A floor post is levelled by turning its head, and this screw joins that head to the post. Measured from the post's top face, the head's flat underside moves between 37 and 97 mm above, a fixed M20 x 2.5 nut has its thread from 4 to 24 mm below, an 18 mm lock nut on a 4 mm washer shares the screw, and at full height the tip should show in an 11 mm hole centred 31 mm below. It carries 15 kN centrally, or 4.5 kN at 43.5 mm off its axis, which must not permanently bend either the screw or the 6 mm head plate, of 355 MPa yield, that is permanently fixed on it; 20,000 a year, indoors with occasional condensation.

Off-axis load governs: 196 N m on the thread root gives 411 MPa, plus 20 MPa direct. That calls for class 8.8, with 660 MPa yield, so the stud is cold headed from 23MnB4, thread rolled, hardened and tempered. The blank is 18.2 mm, leaving room in the thread for zinc.

The length is 130 mm. At full height the tip is 33 mm below the post's top, past the whole nut and visible in the hole.

A 42 mm collar backs the head plate. With a 4 mm weld round it, the lever from the load to the weld toe is 43.5 - 25 = 18.5 mm. It also keeps the weld 12 mm from the shank. Its rim is 5 mm thick, deepening to 7 mm at a 2 mm root radius. With 4 mm of thread run-out, washer and lock nut need 33 mm, inside the lowest 37.

Welding softens the hardened rim, so that joint must be proved on first articles.

CAD program (FreeCAD, mm):

```python
"""Stud, its tip at Z = 0 and its collar up. The post's top face is at Z = 33 at full height, Z = 93 at the lowest."""

import FreeCAD as App
import Part
from FreeCAD import Vector

STUD_D = 20
STUD_L, STUD_CHAMFER = 130, 2  # the tip marks full height in the top side hole, 9 below the weld nut
STUD_BLANK = 18.2  # rolls to class 6e, which leaves room for the zinc
STUD_PLAIN = 4  # run-out under the collar
COLLAR_D, COLLAR_RIM, COLLAR_H = 42, 5, 7
COLLAR_ROOT, COLLAR_EDGE = 2, 0.5
THREAD_L = STUD_L - COLLAR_H - STUD_PLAIN

shank, thread, collar = STUD_BLANK / 2, STUD_D / 2, COLLAR_D / 2

profile = Part.makePolygon([
    Vector(0, 0, 0),
    Vector(thread - STUD_CHAMFER, 0, 0),
    Vector(thread, 0, STUD_CHAMFER),
    Vector(thread, 0, THREAD_L),
    Vector(shank, 0, THREAD_L),
    Vector(shank, 0, STUD_L - COLLAR_H),
    Vector(collar, 0, STUD_L - COLLAR_RIM),
    Vector(collar, 0, STUD_L),
    Vector(0, 0, STUD_L),
    Vector(0, 0, 0),
])
stud = Part.Face(profile).revolve(Vector(0, 0, 0), Vector(0, 0, 1), 360)

# collar root, then both edges of its rim
root = [e for e in stud.Edges
        if isinstance(e.Curve, Part.Circle) and abs(e.Curve.Center.z - (STUD_L - COLLAR_H)) < 1e-6]
stud = stud.makeFillet(COLLAR_ROOT, root)
rim = [e for e in stud.Edges
       if isinstance(e.Curve, Part.Circle) and abs(e.Curve.Radius - collar) < 1e-6]
stud = stud.makeFillet(COLLAR_EDGE, rim)

result = stud
Part.show(result)
```
